Job: the bolting ring on the open end of a vacuum valve's body, where the working insert goes in and comes out for service. The datum is the joint face.

- Insert: its bonnet is an 82 mm disc with a spigot 52.6 mm across and 4 mm long. It has four M5 threads, 12 mm deep, on a 69 mm circle at 35°, 125°, 215° and 305°, with the branch pipe at 90°. A 53 x 3 mm rubber ring lies round the spigot. The joint should close metal to metal with the ring squeezed 20 to 28%.
- Body tube: 57 mm outside, 53 mm bore, ending 8.5 mm behind the joint face, joined vacuum tight.
- A branch pipe starts 25 mm behind the joint face. The fitter works from that side, beside the tube.

Closing thrust pulls the joint apart with about 1 kN. Inside is 1e-8 mbar; bakes reach 120 °C. Make 2,000 a year.

The ring is 304, turned and drilled, 82 mm across to match the bonnet and 12.5 mm thick.

The tube enters a socket 57.1 mm across and 4 mm deep. Both bores are 53 mm, so the weld runs inside on a flush seam and no crevice opens to the vacuum.

The rubber ring gets a recess 61 mm across and 2.3 mm deep, with the spigot as its inner wall. That squeezes the 3 mm cord by 23% before the faces meet. The face is turned so that tool marks run round with the seal, and skimmed again after welding.

Four 5.5 mm holes take the screws from the tube's side. Their heads sink into 9.5 mm pockets 5.5 mm deep, leaving 7 mm of steel beneath. The holes lie 1.25 mm outside the recess, so no screw hole opens into the vacuum. Each screw carries about 250 N.

CAD program (CadQuery, mm):

```python
"""Body flange."""

import cadquery as cq

WELD_GAP = 0.1
BODY_D = 57
BODY_BORE = 53
DISC_D = 82
FLANGE_T = 12.5
FLANGE_R = 1
SEAM = 0.5
SOCKET_DEEP = 4
RING_RECESS_D = 61
RING_RECESS_DEEP = 2.3
BOLT_CIRCLE = 69
BOLT_START = 35
BOLT_COUNT = 4
BOLT_SINK = 5.5
M5_CLEAR = 5.5
M5_SINK_D = 9.5

flange = (
    cq.Workplane("XY")
    .circle(DISC_D / 2)
    .extrude(FLANGE_T)
    .faces(">Z").edges().fillet(FLANGE_R)
    .faces("<Z").edges().chamfer(SEAM)
)
flange = (
    flange
    .faces(">Z").workplane().hole(BODY_BORE)
    .faces("<Z").workplane().circle(RING_RECESS_D / 2).cutBlind(-RING_RECESS_DEEP)
    .faces(">Z").workplane().circle((BODY_D + WELD_GAP) / 2).cutBlind(-SOCKET_DEEP)  # takes the tube
    .faces(">Z").workplane()
    .polarArray(BOLT_CIRCLE / 2, BOLT_START, 360, BOLT_COUNT)
    .cboreHole(M5_CLEAR, M5_SINK_D, BOLT_SINK)
)

result = flange
```
